Halfway up a service robot, one level deck carries about 6 kg of electronics and passes the load of both arms down to the base. From its centre (x sideways, y to the rear, in mm), four lower posts stand at ±200, ±135 and four upper posts at ±120, ±103, all with M8 end threads; an upper post can press with 500 N. Body shells screw on from below with M4 at ±130, ±213, and flank panels at ±282, −38 and ±286, 6. Two controllers (0, ±40), a computer (0, −160), an 80 mm fan (−205, 55) and smaller units stand on ears for M4 screws, placed by their own drawings. A power board stands on four M3 pillars at ±65, 138 and ±65, 192; the camera's bracket hangs by M4 screws at ±30, −207, and the service panel is held by M4 at ±30, 205. Cables must pass through. The shell leaves an oval of 624 × 520 mm; 20 a year.

The upper posts stand 86 mm inside the lower ones, so the deck works in bending: 500 N × 86 mm = 43 N m at a post. If a strip 100 mm wide shares that, an 8 mm plate sees 43,000 / (100 × 8² / 6) = 40 MPa, which 6061-T6 bears easily. A steel plate of the same thickness would weigh about 14 kg instead of 5.

It is a flat oval of 600 × 500 mm, cut by laser together with its holes of 4.5 mm and more. The threads' core holes, 3.3 mm for M4 and 2.5 mm for M3, are less than half as wide as the plate is thick, too narrow for a clean laser cut; they are drilled, then tapped. The program draws them at thread size, 4 and 3 mm, so the laser may only mark their centres. The oval follows the shell with 10 to 12 mm to spare.

The posts get 9 mm clearance holes. The equipment's M4 screws thread straight into the 8 mm plate, which saves nuts that nobody could reach later. Six holes of 36 mm, with room for bushes, let the cables through, and one of 74 mm lets the fan move air between the levels.

CAD program (CadQuery, mm):

```python
"""Shelf."""

import cadquery as cq

CLEARANCE = {2.5: 2.9, 3: 3.4, 4: 4.5, 5: 5.5, 6: 6.6, 8: 9}
SERVICE_Y = 223
CHASSIS_Z = 97
CHASSIS_T = 10
SHELF_Z, SHELF_T, SHELF_A, SHELF_B = 325, 8, 300, 250
YOKE_Z = 507
YOKE_T = 10
CHASSIS_TOP = CHASSIS_Z + CHASSIS_T
SHELF_TOP = SHELF_Z + SHELF_T
YOKE_TOP = YOKE_Z + YOKE_T
LOWER_POSTS = (200, 135)
UPPER_POSTS = (120, 103)
BRACKET_SCREW_X = 130
SHELL_SCREW_Y = 213
FLANK_SCREWS = [(282, -38), (286, 6)]
HANGER_FOOT = 26
HANGER_SCREW_X = 30
CAMERA_Y = -225
POWER_BOARD_AT = (0, 165)
POWER_BOARD_HOLES = (130, 54)
FAN = 80
FAN_PITCH = 71.5
FAN_AT = (-205, 55)
SHELF_WAYS = [(-140, 0), (140, 0), (-110, 165), (110, 165), (-110, -165), (110, -165)]
WAY_D = 36
EAR = 12
# size, places, level
UNITS = {
    "Wheel drive": ((126, 90, 32), [(0, -170)], CHASSIS_TOP),
    "Arm converter": ((106, 96, 46), [(-70, -75), (70, -75)], CHASSIS_TOP),
    "Fuse block": ((76, 36, 30), [(0, 15)], CHASSIS_TOP),
    "Arm controller": ((170, 68, 130), [(0, -40), (0, 40)], SHELF_TOP),
    "Computer": ((126, 76, 54), [(0, -160)], SHELF_TOP),
    "Logic converter": ((56, 70, 32), [(-205, -55)], SHELF_TOP),
    "Safety relay": ((76, 45, 100), [(205, 60)], SHELF_TOP),
    "Contactor": ((50, 46, 60), [(210, -70), (45, -98)], SHELF_TOP),
    "Precharge relay": ((50, 40, 30), [(-45, -98)], SHELF_TOP),
    "Charge relay": ((50, 40, 30), [(-45, 104)], SHELF_TOP),
    "Release supply": ((60, 50, 50), [(45, 104)], SHELF_TOP),
    "Brake chopper": ((40, 50, 34), [(220, 0)], SHELF_TOP),
    "Speaker": ((60, 40, 30), [(0, -85)], YOKE_TOP),
    "Network switch": ((90, 56, 26), [(0, 90)], YOKE_TOP),
}


def corners(x, y):
    return [(-x, -y), (x, -y), (x, y), (-x, y)]


def plus(a, b):
    return a[0] + b[0], a[1] + b[1]


def ear_holes(size):
    x, y = size[0] / 2 + EAR / 2, size[1] / 2 - 8
    return corners(x, y) if size[1] > 60 else [(-x, 0), (x, 0)]


def unit_screws(level):
    return [plus(place, hole) for size, places, at in UNITS.values() if at == level for place in places for hole in ear_holes(size)]


def both_sides(points):
    return [(side * x, y) for side in (1, -1) for x, y in points]


CAMERA_HANGER_SCREWS = both_sides([(HANGER_SCREW_X, CAMERA_Y + HANGER_FOOT - 8)])
SERVICE_HANGER_SCREWS = both_sides([(HANGER_SCREW_X, SERVICE_Y - HANGER_FOOT + 8)])
POWER_BOARD_SCREWS = corners(POWER_BOARD_HOLES[0] / 2, POWER_BOARD_HOLES[1] / 2)
FAN_SCREWS = corners(FAN_PITCH / 2, FAN_PITCH / 2)
SHELF_HOLES = {
    CLEARANCE[8]: corners(*LOWER_POSTS) + corners(*UPPER_POSTS),
    WAY_D: SHELF_WAYS,
    FAN - 6: [FAN_AT],
    CLEARANCE[4]: corners(BRACKET_SCREW_X, SHELL_SCREW_Y) + both_sides(FLANK_SCREWS),
    3: [plus(POWER_BOARD_AT, p) for p in POWER_BOARD_SCREWS],
    4: unit_screws(SHELF_TOP) + CAMERA_HANGER_SCREWS + SERVICE_HANGER_SCREWS + [plus(FAN_AT, p) for p in FAN_SCREWS],
}

result = cq.Workplane("XY").ellipse(SHELF_A, SHELF_B).extrude(SHELF_T)
for d, points in SHELF_HOLES.items():
    result = result.faces(">Z").workplane(origin=(0, 0, SHELF_T)).pushPoints(points).hole(d)
```
